- Two of these hold the rear swivel casters of a small robot; 3,000 a year.
- Datum: the caster's stem axis, and the top face of the robot's base plate.
- The caster has an M8 stem. Its head bears upward against the bracket, 38 mm above the base plate. A spacer and a frame post clamp the bracket from above.
- The caster swivels fully and sweeps a radius of 34.4 mm below its head. Its wheel trails the stem by 14 mm.
- The base plate offers two M4 screws from below, 51 mm from the stem, in two directions at right angles. On the other two sides the plate is cut away. The screws find no thread in it.
- Worst load: 90 N upward, if one caster takes all that the drive wheels leave.
- Dry indoor use.

The base plate gives a footing on two sides only, so the bracket is a small table on two legs at right angles. It is cut from 3 mm 5052 sheet and folded, which needs no tool of its own.

Each leg is 30 mm wide, and its inner face stands 38 mm from the stem. That leaves 3.6 mm beside the swivelling wheel. The feet turn outward to 58 mm, clear of the sweep, and carry M4 clinch nuts, since a thread cut in 3 mm sheet would be short.

If the post gave no help, each foot would take 45 N at 51 mm, or 2.3 N m, at its screw. When the wheel trails straight away from one foot, its 90 N at 14 mm add 1.3 N m there, which makes 3.6 N m. On a section of 30 x 3 mm less the nut's 5.4 mm hole that is 96 MPa, about half of the alloy's yield strength.

The stem hole is 8.4 mm. The nut holes are drilled after bending, so that both feet meet the base plate's screws.

The part in FreeCAD (millimetres):

```python
"""Caster bracket. The stem's axis is z; z = 0 is the floor, 14 mm below the top face of the base plate."""

import math

import FreeCAD as App
import Part
from FreeCAD import Vector

CLINCH = {4: (5.4, 7.9), 5: (6.4, 8.7)}  # hole and body of a self-clinching nut
BASE_Z = 10
BASE_T = 4
BASE_TOP = BASE_Z + BASE_T
CASTER_H = 52
CASTER_SPACER = (8.4, 15, 10)
HAT_W, HAT_T, HAT_LEG, HAT_HOLE, HAT_TIP, HAT_FLAT = 30, 3, 39.5, 51, 58, 7


def folded(path, thick, radius):
    """The section of bent sheet about its middle line."""
    # path runs level towards -x, down, then level towards -x again, in the XZ plane
    (start, top), (wall, _), (_, foot), (tip, _) = path
    t = thick / 2
    middle = radius + t
    inner, outer = radius / math.sqrt(2), (radius + thick) / math.sqrt(2)
    ux, uz = wall + middle, top - middle  # centre of the upper bend
    lx, lz = wall - middle, foot + middle  # centre of the lower bend

    def line(a, b):
        return Part.LineSegment(Vector(a[0], 0, a[1]), Vector(b[0], 0, b[1])).toShape()

    def arc(a, b, c):
        return Part.Arc(*[Vector(x, 0, z) for x, z in (a, b, c)]).toShape()

    edges = [
        line((start, top + t), (ux, top + t)),
        arc((ux, top + t), (ux - outer, uz + outer), (wall - t, uz)),
        line((wall - t, uz), (wall - t, lz)),
        arc((wall - t, lz), (lx + inner, lz - inner), (lx, foot + t)),
        line((lx, foot + t), (tip, foot + t)),
        line((tip, foot + t), (tip, foot - t)),
        line((tip, foot - t), (lx, foot - t)),
        arc((lx, foot - t), (lx + outer, lz - outer), (wall + t, lz)),
        line((wall + t, lz), (wall + t, uz)),
        arc((wall + t, uz), (ux - inner, uz + inner), (ux, top - t)),
        line((ux, top - t), (start, top - t)),
        line((start, top - t), (start, top + t)),
    ]
    return Part.Face(Part.Wire(edges))


REAR_FEET = [(-HAT_HOLE, 0), (0, -HAT_HOLE)]
HAT_NOSE = [(HAT_W / 2, 6), (6, HAT_W / 2)]
UP = Vector(0, 0, 1)

under = CASTER_H
feet = REAR_FEET
nose = HAT_NOSE

foot, top, root, half = BASE_TOP + HAT_T / 2, under + HAT_T / 2, HAT_FLAT - HAT_LEG, HAT_W / 2
(_, first), (second, _) = feet

section = folded([(root + 2, top), (-HAT_LEG, top), (-HAT_LEG, foot), (-HAT_TIP, foot)], HAT_T, HAT_T)
leg = section.translated(Vector(0, -half, 0)).extrude(Vector(0, HAT_W, 0))
legs = [
    leg.translated(Vector(0, first, 0)),
    leg.rotated(Vector(0, 0, 0), UP, 90).translated(Vector(second, 0, 0)),
]

outline = [(root, first + half), (root, first - half), (second - half, root), (second + half, root), *nose]
points = [Vector(x, y, under) for x, y in outline]
plate = Part.Face(Part.makePolygon(points + points[:1])).extrude(UP * HAT_T)
part = plate.multiFuse(legs).removeSplitter()

part = part.cut(Part.makeCylinder(CASTER_SPACER[0] / 2, HAT_T, Vector(0, 0, under)))
for x, y in feet:
    part = part.cut(Part.makeCylinder(CLINCH[4][0] / 2, HAT_T, Vector(x, y, BASE_TOP)))

result = part
Part.show(result)
```
